Round tubes leave a drone's electronics bay through arched ports in its plastic rim. This piece closes the gap at the left-hand port of each tube, as seen from inside the bay, against rain, spray and rinsing water.

Interfaces, from the tube's axis:
- tube: 28 mm outside, level, fitted before the rim is lowered over it;
- port: half round of 16 mm radius above the axis, with sides that run down and spread by 1° each;
- below: a foam strip, 3 mm thick when free, on a plate 18 mm under the axis; the rim presses it to 2 mm;
- rim: nearly upright, and 5 to 6 mm deep round the port; its outward normal is turned 30° clockwise from the tube's outward direction, seen from above.

It must stay on the tube during assembly without glue, and take up small errors in position. It sees sun and crop chemicals. The yearly need is 1,800.

Tube and port leave a radial gap of only 2 mm, so the seal has to be soft and larger than its room. EPDM stands weather and water, and pressing it in a mould gives the arch, the flat foot and the slanted faces in one step. Its weak spot is oil and the solvents in some crop products, which swell it: spills must be rinsed off at once, and a swollen seal replaced.

The bore is 27.3 mm, so the seal stretches on the 28 mm tube and stays there. Its arch has a radius of 16.35 mm. That makes a 2.7 mm wall in a 2 mm gap, a squeeze of about a quarter.

The sides spread by 1° like the port's, which eases the rim down over the seal. Over 16 mm of height that gives only 0.28 mm, less than the 0.35 mm by which the arch is oversize, so the sides still rub: wet the seal with soapy water first, or the rim may drag it out of place. A flat foot 16 mm under the axis presses the foam strip from 3 mm to 2 mm and closes the ring below the tube.

Both faces lie parallel to the rim wall, 30° off square to the tube. They are 5 mm apart, so the seal fills nearly the whole depth of the port.

The model, in build123d:

```python
"""Port seal left."""

import math
from build123d import *

def sin(degrees):
    return math.sin(math.radians(degrees))


def cos(degrees):
    return math.cos(math.radians(degrees))


def tan(degrees):
    return math.tan(math.radians(degrees))


TUBE_D = 28
SADDLE_H = 18
PORT_R = 16
PORT_SEAL_T = 5
PORT_SQUEEZE = 0.35
SEAL_GAP = 2
BOTH = (-1, 1)


def port_face(hand, side):
    """A port seal's outer or inner face, which lies along the rim's wall."""
    normal = Vector(hand * cos(30), -sin(30), 0) * side
    return Plane(normal * PORT_SEAL_T / 2, z_dir=normal)


hand = 1

r = PORT_R + PORT_SQUEEZE
foot = r + SADDLE_H * tan(1)
with BuildPart() as seal:
    with BuildSketch(Plane.YZ):
        with BuildLine():
            Polyline((-r, 0), (-foot, SEAL_GAP - SADDLE_H), (foot, SEAL_GAP - SADDLE_H), (r, 0))
            ThreePointArc((r, 0), (0, r), (-r, 0))
        make_face()
        Circle(TUBE_D / 2 - PORT_SQUEEZE, mode=Mode.SUBTRACT)
    extrude(amount=20, both=True)
    for side in BOTH:
        split(bisect_by=port_face(hand, side), keep=Keep.BOTTOM)

result = seal.part
```
